A turbomolecular pump's rotor turns at 50,000 rpm. One central M12 x 25 screw clamps it to the shaft, together with a balance cup set in its top. This part goes between the screw's head and the cup.

- Datum: upper face of the cup's floor. The floor is 3 mm thick with a 16 mm bore; the cup is 38 mm inside
- Directly under the floor, the rotor has a 20 mm hole on the same axis
- Screw head 18 mm across; the shaft's thread starts 4 mm below the datum and needs at least 12 mm of screw
- Clamp force: allow 15 kN
- Must stay centred, as any offset unbalances the rotor
- No gas may stay trapped around the screw
- High vacuum, halogen etch gas, bakeout at 120 °C
- 1,200 a year

Without a washer, the 18 mm screw head would rest on a rim at most 1 mm wide around the cup's 16 mm bore, and that rim hangs over the rotor's 20 mm hole. At 32 mm across, the washer carries the clamp out to where the rotor supports the floor. Its 5 mm thickness leaves 25 - 5 - 4 = 16 mm of screw in the shaft.

It is turned from 304L and passivated, because bare stainless stands the etch gas. Under the head, 15,000 N / 122 mm² = 123 MPa, below the steel's yield of about 170 MPa.

A 16.03 mm pilot presses into the cup's bore. The washer weighs about 26 g, and 0.05 mm off centre it would pull 0.026 × 0.00005 × 5,236² = 36 N. The pilot is 2.5 mm long, so it stops 1.5 mm short of the shaft and the flat face takes the clamp.

A slot 2 mm wide and 0.5 mm deep crosses the underside and cuts through the pilot, which vents the 13 mm screw hole into the cup.

The model, in CadQuery:

```python
"""Hub washer."""

import cadquery as cq

SHRINK = 0.03
CLEAR = {2: 2.4, 2.5: 2.9, 3: 3.4, 4: 4.5, 5: 5.5, 6: 6.6, 8: 9, 12: 13}
CUP_D = 60
WASHER_D = 32
WASHER_T = 5
WASHER_R = 3
WASHER_PILOT, VENT_W, VENT_H = (16, 2.5), 2, 0.5

pilot, depth = WASHER_PILOT[0] + SHRINK, WASHER_PILOT[1]
spigot = cq.Workplane("XY").circle(pilot / 2).extrude(-depth).faces("<Z").edges().chamfer(0.3)
vent = (
    cq.Workplane("XY", origin=(0, 0, VENT_H - WASHER_T))
    .box(VENT_W, CUP_D, WASHER_T, centered=(True, True, False))
)
washer = (
    cq.Workplane("XY")
    .circle(WASHER_D / 2)
    .extrude(WASHER_T)
    .faces(">Z")
    .edges()
    .fillet(WASHER_R)
    .union(spigot)
    .faces(">Z")
    .workplane(origin=(0, 0, WASHER_T))
    .hole(CLEAR[12])
    .cut(vent)
)

result = washer
```
